Four upright studs carry the hydraulic shear of a roll former and let it be levelled to the strip.

Datum: top of the bed.

- Below: a beam flange 12 mm thick, with a 20 mm hole for each stud.
- Above: the shear's base plate, 30 mm thick, nominally from 98 to 128 mm, with slots 29 mm wide. It is clamped between standard nuts, with a 5 mm lock washer on top.
- The plate must be adjustable by 25 mm up or down.
- Cutting forces close inside the shear. If a section jams in it, the rolls can push the plate along the bed with 30 kN, shared by the four studs.
- The nuts must still turn after the bed is painted.
- 160 a year.

The jam sets the size. Each stud takes 7.5 kN. With the plate 25 mm up, the lower nut's underside is 99 mm over the bed, and a stud held at both ends bends with 7.5 kN x 99/2 = 371 N m. On the 23.3 mm core of an M27 thread that is about 300 MPa, which S355 bears and S235 would not. M24 would reach about 450 MPa. M27 also passes the 29 mm slots.

The stud is turned from bar and threaded over its whole height, so the nuts can stand anywhere. It rises 192 mm: the upper nut ends at 157, which leaves 35 mm for adjustment.

A spigot of 19.95 mm, as long as the flange is thick, sets the stud in its hole for welding. The thread stays bare and oiled, and is sleeved while the bed is painted.

The model, in CadQuery:

```python
"""Shear stud."""

import cadquery as cq

BED_TOP = 710
BEAM_FLANGE = 12
STUD_D = 27
STUD_TOP = 902
STUD_SPIGOT = 20

length = STUD_TOP - BED_TOP

result = (
    cq.Workplane("XY")
    .circle(STUD_D / 2)
    .extrude(length)
    .faces(">Z")
    .edges()
    .chamfer(2)
    .union(
        cq.Workplane("XY")
        .circle((STUD_SPIGOT - 0.05) / 2)
        .extrude(-BEAM_FLANGE)
    )
)
```
